- Joins the lower ends of a front and a rear post at the side of a tensile tester's cabinet; 300 a year.
- The posts are 38.1 mm square, with 403.8 mm between their facing sides. The rail's underside is level with their lower ends.
- Its outer face is flush with the posts and backs a flat sheet panel. M4 screws hold the panel 19 mm above the underside, at the middle of the length and 170 mm either side. The panel must lie flat.
- The machine's levelling feet stand 52 mm beyond the posts' axes, in line with the rail. With the machine rocking on two feet, one foot brings a couple of 64 N m into the rail's end.
- Indoor use.

The feet stand outside the posts and try to bend the cabinet's lower corners. This rail ties those corners together. If it takes the whole couple of 64 N m, a 38.1 mm square tube with a 2 mm wall is stressed to about 20 MPa, far below the yield of S235. The same width as the posts makes the outer face flush without packing.

The panel's screws need more thread than a 2 mm wall offers, so the rail carries blind rivet nuts. Their three 6 mm holes are countersunk to 7.2 mm, which sinks the heads and lets the panel lie flat.

The holes sit at mid-height of the outer wall. The feet bend the rail up and down, so the stress there is close to nothing and the holes cost no strength.

It is a 403.8 mm saw cut, drilled on one face and welded at both ends. The panel reaches 30 mm over each post, so the seams on the outer face are ground flush.

The model, in FreeCAD:

```python
"""Side sill, drawn on the right: its outer face is at x = 370.

z = 0 is the floor, 70 below the rail's underside; y = 0 is the middle of its length.
"""

import FreeCAD as App
import Part
from FreeCAD import Vector

RIGHT = Vector(1, 0, 0)
TUBE = 38.1
TUBE_WALL = 2
TUBE_R = 3
CAB_X = 370
CAB_FRONT = -210
CAB_BOTTOM = 70
CAB_REAR = 270
POST_X = CAB_X - TUBE / 2
OPEN_Y = (CAB_REAR - CAB_FRONT) / 2 - TUBE
PANEL_LOW = 89
FLUSH_D = 6
FLUSH_RIM = 7.2

SIDE_HOLES = [Vector(CAB_X, y, PANEL_LOW) for y in (-170, 0, 170)]


def rounded_bar(w, h, r):
    corner = Vector(POST_X - w / 2, -OPEN_Y, z + (height - h) / 2)
    bar = Part.makeBox(w, 2 * OPEN_Y, h, corner)
    return bar.makeFillet(r, [e for e in bar.Edges if e.BoundBox.YLength > OPEN_Y])


def box_section(w, h):
    inside = rounded_bar(w - 2 * TUBE_WALL, h - 2 * TUBE_WALL, TUBE_R - TUBE_WALL)
    return rounded_bar(w, h, TUBE_R).cut(inside)


def flush_seats(shape, places):
    for place in places:
        shape = shape.cut(Part.makeCylinder(FLUSH_D / 2, 2 * TUBE_WALL, place, -RIGHT))
        shape = shape.cut(Part.makeCone(FLUSH_RIM / 2, FLUSH_D / 2, (FLUSH_RIM - FLUSH_D) / 2, place, -RIGHT))
    return shape


z = CAB_BOTTOM
height = TUBE

part = box_section(TUBE, height)
part = flush_seats(part, SIDE_HOLES)

result = part
Part.show(result)
```
